We need 20,000 covers a year for a shaft encoder that must keep out water to IP67. Measured from its open rim, the cover fits a 58 mm flange with a 54.94 mm spigot 10 mm long, which has an O-ring standing 55.7 mm across at 7 mm, three pockets 0.5 mm deep at 3 mm (18°, 138°, 258°) and a 3 mm keyway at radius 25.5 mm, 295°, with its floor at 11.5 mm; inside are 52.5 mm boards up to 27.5 mm, each with a 4 mm wide notch in line with the keyway, cut in to radius 23.5 mm, and nine loose 0.8 mm wires that must not touch the turning 17 mm shaft, which ends at 38 mm in a 23x3 mm seal. It also holds a 25 mm square connector, centred at 25 mm, 90°, its face 35 mm off axis, with M2.5 screws 19.8 mm apart and a 19.7 mm spigot, a 5.1 mm push button (radius 23.2 mm, 8°, inner stop at 33.3 mm) and a 3 mm light guide (radius 22.2 mm, -43°).

A square connector boss on a thin round cup would be mostly chips if milled, and 20,000 a year pays for a die. So it is a zinc die casting with one slide for the boss. Draft is 0.5 degrees outside and 0.8 inside.

- The rim is bored to 55 mm for the spigot. Its lead-in opens to 56.2 mm, wider than the O-ring, so the cord is not cut.
- A cast key, 2.6 mm wide at its tip, sets the angle. After fitting, the wall is staked 0.5 mm into the three pockets, which needs no screws.
- The seal presses in from outside against a 21 mm shoulder. The boss round it reaches 7 mm inward, to 28.8 mm, but that leaves 1.3 mm above the boards, so a loose 0.8 mm wire can slip under it and rub on the shaft. So the nine wires are bound in a shrink sleeve to within 10 mm of each end, which makes a bundle at least 2.4 mm thick that cannot pass. The bare ends are too short to reach the shaft, which is 13 mm from the plug's mouth. The sleeve is shrunk before the connector is screwed to the cover, to keep the heat off the seal and the button.
- The button's hole is reamed to 5.2 mm through a local boss, giving 4.7 mm of length, with a lead-in for an O-ring.
- The connector's screw holes are blind, so they cannot leak.

The model, in FreeCAD:

```python
"""Housing, its open rim at z = 0.

The constants ending in _Z are measured from the flange's front face, which lies FLANGE_L before the rim.
"""

import FreeCAD as App
import Part
from FreeCAD import Vector
from math import cos, radians, sin, tan

BODY_D, FLANGE_L, HOUSING_L = 58, 14.5, 38
LENGTH = FLANGE_L + HOUSING_L
EDGE = 0.3
BOSS_SCREW = 2.5
TAP_DRILL = {2: 1.6, 2.5: 2.05, 3: 2.5}
THREAD_RUN_OUT = 1
REAR_SEAL_D, REAR_SEAL_W = 23, 3
SEAL_SHOULDER_D = 21
SPIGOT_D = 55
SPIGOT_L = 10
KEY_R = 25.5
KEY_ANGLE = 295
KEYWAY_Z = 26
STAKE_Z, STAKE_ANGLES, STAKE_MARK = 17.5, range(18, 360, 120), (1.2, 3.8, 0.8)
STAKE_CUTTER_D, STAKE_W, STAKE_DEPTH = 16, 1.2, 0.5  # pockets under the staking marks
DRAFT, CORE_DRAFT, SLIDE_DRAFT, CORNER_R = 0.5, 0.8, 1.5, 1.2
CORE_D, REAR_WALL = 54.5, 2.2
SEAL_BOSS_D, SEAL_BOSS_H, SEAL_BOSS_DRAFT = 25, 7, 8  # it reaches down to keep the harness, bound in a shrink sleeve, off the shaft
LEAD_IN_D, LEAD_IN_L = 56.2, 1.8  # for the O-ring
KEY_W, KEY_Z = 2.6, KEYWAY_Z + 0.5  # at its tip
BOSS_W, BOSS_Y, BOSS_SLOPE = 26, 35, 10
CONNECTOR_Z = LENGTH - BOSS_W / 2
WIRE_PORT_D, BOSS_THREAD_L = 20, 6.5
BUTTON_R, BUTTON_ANGLE, BUTTON_HOLE = 23.2, 8, 5.2
LIGHT_R, LIGHT_ANGLE, LIGHT_HOLE, LIGHT_SINK_D, LIGHT_SINK = 22.2, -43, 3.2, 5.2, 0.6
INSIDE_Z = LENGTH - REAR_WALL
BUTTON_BOSS_W, BUTTON_BOSS_H, BUTTON_LEAD_D, BUTTON_LEAD_L, REAMING = 8, 2.5, 5.8, 1, 0.5
BUTTON_Z = INSIDE_Z - BUTTON_BOSS_H
SCREW_PITCH = 19.8


def section(*points):
    """Half section through the axis, from (diameter, z) corners."""
    corners = [Vector(d / 2, 0, z) for d, z in points]
    return Part.Face(Part.makePolygon(corners + corners[:1]))


def polar(r, angle):
    return r * cos(radians(angle)), r * sin(radians(angle))


def taper(length, angle):
    """What a diameter loses over a drafted length."""
    return 2 * length * tan(radians(angle))


def slot(x1, x2, width, z):
    """Outline of a slot along x, from the centres of its round ends."""
    r = width / 2
    a, b, c, d = Vector(x1, -r, z), Vector(x2, -r, z), Vector(x2, r, z), Vector(x1, r, z)
    return Part.Wire([
        Part.LineSegment(a, b).toShape(),
        Part.Arc(b, Vector(x2 + r, 0, z), c).toShape(),
        Part.LineSegment(c, d).toShape(),
        Part.Arc(d, Vector(x1 - r, 0, z), a).toShape(),
    ])


def stake_pockets():
    z = STAKE_Z - FLANGE_L - STAKE_W / 2
    limit = Part.makeCylinder(SPIGOT_D / 2 + EDGE, STAKE_W, Vector(0, 0, z))
    r = (SPIGOT_D + STAKE_CUTTER_D) / 2 - STAKE_DEPTH
    return [
        Part.makeCylinder(STAKE_CUTTER_D / 2, STAKE_W, Vector(*polar(r, angle), z)).common(limit)
        for angle in STAKE_ANGLES
    ]


def housing_room(stock=0):
    """The hollow of the housing, round the boss of the rear seal, the key and the boss of the button."""
    inside, key_l = HOUSING_L - REAR_WALL, INSIDE_Z - KEY_Z
    room = section((0, -stock), (CORE_D + taper(stock, CORE_DRAFT), -stock), (CORE_D - taper(inside, CORE_DRAFT), inside),
                   (SEAL_BOSS_D + taper(SEAL_BOSS_H, SEAL_BOSS_DRAFT), inside), (SEAL_BOSS_D, inside - SEAL_BOSS_H),
                   (0, inside - SEAL_BOSS_H)).revolve(Vector(0, 0, 0), Vector(0, 0, 1), 360)
    # each runs outward from a round end, whose centre lies at r
    for r, angle, width, height, draft in ((KEY_R, KEY_ANGLE, KEY_W, key_l, CORE_DRAFT),
                                           (BUTTON_R, BUTTON_ANGLE, BUTTON_BOSS_W, BUTTON_BOSS_H, SEAL_BOSS_DRAFT)):
        root_w = width + taper(height + 1, draft)
        rib = Part.makeLoft([slot(r, r + width, width, inside - height), slot(r, r + width, root_w, inside + 1)], True, True)
        room = room.cut(rib.rotated(Vector(0, 0, 0), Vector(0, 0, 1), angle))

    def is_key_root(edge):
        return edge.Length > key_l - 1 and not isinstance(edge.Curve, (Part.Line, Part.Circle))

    return room.makeFillet(0.4, [edge for edge in room.Edges
                                 if edge.CenterOfMass.z > inside - 0.001 or is_key_root(edge)])


def button_core():
    cored, top = BUTTON_HOLE - REAMING, LENGTH - BUTTON_Z
    return section((0, 0), (BUTTON_LEAD_D, 0), (cored, BUTTON_LEAD_L), (BUTTON_HOLE - EDGE, top - 1.5 * EDGE),
                   (BUTTON_HOLE + 2 * EDGE, top), (0, top)).revolve(Vector(0, 0, 0), Vector(0, 0, 1), 360)


def housing_shell(stock=0):
    """The housing as cast, its rim at z = 0, with stock on the rim and on the boss."""
    inside, port_z = HOUSING_L - REAR_WALL, CONNECTOR_Z - FLANGE_L
    shell = section((0, -stock), (BODY_D + taper(stock, DRAFT), -stock),
                    (BODY_D - taper(HOUSING_L, DRAFT), HOUSING_L), (0, HOUSING_L)).revolve(Vector(0, 0, 0), Vector(0, 0, 1), 360)
    # connector boss
    (root_w, root_h), (end_w, end_h) = [
        (BOSS_W + taper(down, BOSS_SLOPE), BOSS_W + taper(down, SLIDE_DRAFT) / 2) for down in (BOSS_W / 2, -stock)
    ]
    boss = Part.makeWedge(
        -root_w / 2, BOSS_Y - BOSS_W / 2, HOUSING_L - root_h, HOUSING_L - end_h, -end_w / 2,
        root_w / 2, BOSS_Y + stock, HOUSING_L, HOUSING_L, end_w / 2)
    shell = shell.fuse(boss).removeSplitter()
    shell = shell.makeFillet(CORNER_R, [
        edge for edge in shell.Edges
        if edge.CenterOfMass.y < BOSS_Y - 1
        and (edge.CenterOfMass.y > BOSS_W / 2 or edge.CenterOfMass.z > HOUSING_L - 0.001)
    ])
    shell = shell.cut(housing_room(stock))
    # port for the harness
    shell = shell.cut(Part.makeCone(
        (WIRE_PORT_D + taper(stock, SLIDE_DRAFT)) / 2, (WIRE_PORT_D - taper(BOSS_W / 2, SLIDE_DRAFT)) / 2,
        BOSS_W / 2 + stock, Vector(0, BOSS_Y + stock, port_z), Vector(0, -1, 0)))
    # cored holes of the button, with a lead-in for its O-ring, and of the light guide
    shell = shell.cut(button_core().translated(Vector(*polar(BUTTON_R, BUTTON_ANGLE), BUTTON_Z - FLANGE_L)))
    light = polar(LIGHT_R, LIGHT_ANGLE)
    shell = shell.cut(Part.makeCone(
        (LIGHT_HOLE + taper(REAR_WALL, SLIDE_DRAFT)) / 2, LIGHT_HOLE / 2, REAR_WALL, Vector(*light, inside)))
    return shell.cut(Part.makeCone(
        LIGHT_HOLE / 2, LIGHT_SINK_D / 2, LIGHT_SINK, Vector(*light, HOUSING_L - LIGHT_SINK)))


def housing_register():
    """The bore that fits the spigot, with a lead-in for the O-ring."""
    return [(LEAD_IN_D, 0), (SPIGOT_D, LEAD_IN_L), (SPIGOT_D, SPIGOT_L + 0.5), (CORE_D - 1, SPIGOT_L + 1.25)]


def seal_seat():
    """The rear seal is pressed in from outside, onto a shoulder."""
    shoulder = HOUSING_L - REAR_SEAL_W
    return [(SEAL_SHOULDER_D, HOUSING_L - REAR_WALL - SEAL_BOSS_H), (SEAL_SHOULDER_D, shoulder), (REAR_SEAL_D, shoulder),
            (REAR_SEAL_D, HOUSING_L - 2 * EDGE), (REAR_SEAL_D + 2 * EDGE, HOUSING_L)]


staked = True

housing = housing_shell()
for bore in (housing_register(), seal_seat()):
    housing = housing.cut(
        section((0, bore[0][1]), *bore, (0, bore[-1][1])).revolve(Vector(0, 0, 0), Vector(0, 0, 1), 360))
# reamed hole of the button
housing = housing.cut(Part.makeCylinder(
    BUTTON_HOLE / 2, LENGTH - BUTTON_Z, Vector(*polar(BUTTON_R, BUTTON_ANGLE), BUTTON_Z - FLANGE_L)))
# holes for the connector's screws
for x in (-SCREW_PITCH / 2, SCREW_PITCH / 2):
    for z in (-SCREW_PITCH / 2, SCREW_PITCH / 2):
        start = Vector(x, BOSS_Y, CONNECTOR_Z - FLANGE_L + z)
        for diameter, depth in ((TAP_DRILL[BOSS_SCREW], BOSS_THREAD_L + THREAD_RUN_OUT), (BOSS_SCREW, BOSS_THREAD_L)):
            housing = housing.cut(Part.makeCylinder(diameter / 2, depth, start, Vector(0, -1, 0)))
if staked:
    length, width, height = STAKE_MARK
    mark = Part.makeBox(length, width, height,
                        Vector((BODY_D - length) / 2, -width / 2, STAKE_Z - FLANGE_L - height / 2))
    marks = [mark.rotated(Vector(0, 0, 0), Vector(0, 0, 1), angle) for angle in STAKE_ANGLES]
    housing = housing.fuse(stake_pockets()).cut(marks)

result = housing
Part.show(result)
```
